Needed: the fixed end stop for a small lock spring in the arm hinge of a folding drone, 1,200 a year.

- It sits in an aluminium bridge 6 mm thick and 10 mm high. The spring's end must stand level with the bridge's front face.
- The spring has 4.5 mm outside and 3.5 mm inside diameter and is 27 mm long when free. It presses with 3 to 10 N.
- The spring's other end rests on a pin 22.6 mm in front of the bridge.
- A 3 mm rod inside the spring slides through this part by 11 mm.
- The spring can be put in only from behind, through the bridge, before this part closes the way.
- One person fits it without holding the spring compressed, and can take it out again. It lives outdoors.

The way through the bridge must pass a 4.5 mm spring and then be closed, which suits a hollow screw. I choose M6 × 0.75: its 5.25 mm core lets the spring through, and the 10 mm bridge keeps 2 mm above and below the thread.

The part is turned from 8 mm hexagon bar in 6061, so the 2.5 mm head already has its spanner flats. The shank is 6 mm long and ends level with the bridge's front. A 1.6 mm relief under the head lets it seat. Nothing in its shape stops the screw from shaking loose in flight, and without it the lock loses its spring. I therefore set it with low-strength thread lock, put on the screw's thread and kept off the bore. A spanner still breaks it when the part has to come out, where a stronger grade could twist off the hollow aluminium neck at the relief.

From the pin to the back of the bridge is 28.6 mm, while the free spring is 27 mm. The screw therefore enters 1.6 mm before it touches the spring, enough to catch the thread with no load on it.

The bore is 3.2 mm for the sliding rod. With the tip's 0.5 mm chamfer, a ring from 3.2 to 5 mm remains, which carries the whole coil.

The part in FreeCAD (millimetres):

```python
"""Spring seat. z = 0 is the head's underside, on the bridge's back face; z points forward, to the spring.

BRACKET_BACK and BRIDGE_X are the bridge's back and front faces, measured from the arm's pivot.
"""

import math

import FreeCAD as App
import Part
from FreeCAD import Vector

M6_FINE = 6
BRACKET_BACK = -39
BRIDGE_X = -33
GUIDE_BORE = 3.2
SEAT_L, SEAT_AF, SEAT_HEAD_H, SEAT_RELIEF_D, SEAT_RELIEF_L = BRIDGE_X - BRACKET_BACK, 8, 2.5, 5, 1.6

corner_r = SEAT_AF / 2 / math.cos(math.radians(30))
corners = [
    Vector(corner_r * math.cos(math.radians(60 * i)), corner_r * math.sin(math.radians(60 * i)), 0)
    for i in range(6)
]
head = Part.Face(Part.makePolygon(corners + corners[:1])).extrude(Vector(0, 0, -SEAT_HEAD_H))
relief = Part.makeCylinder(SEAT_RELIEF_D / 2, SEAT_RELIEF_L)
thread = Part.makeCylinder(
    M6_FINE / 2, SEAT_L - SEAT_RELIEF_L, Vector(0, 0, SEAT_RELIEF_L)
)  # the thread, set with low-strength thread lock
top_edge = [e for e in thread.Edges if abs(e.CenterOfMass.z - SEAT_L) < 1e-4]
thread = thread.makeChamfer((M6_FINE - SEAT_RELIEF_D) / 2, top_edge)

seat = head.multiFuse([relief, thread]).removeSplitter()
seat = seat.cut(Part.makeCylinder(GUIDE_BORE / 2, SEAT_HEAD_H + SEAT_L + 2, Vector(0, 0, -SEAT_HEAD_H - 1)))

result = seat
Part.show(result)
```
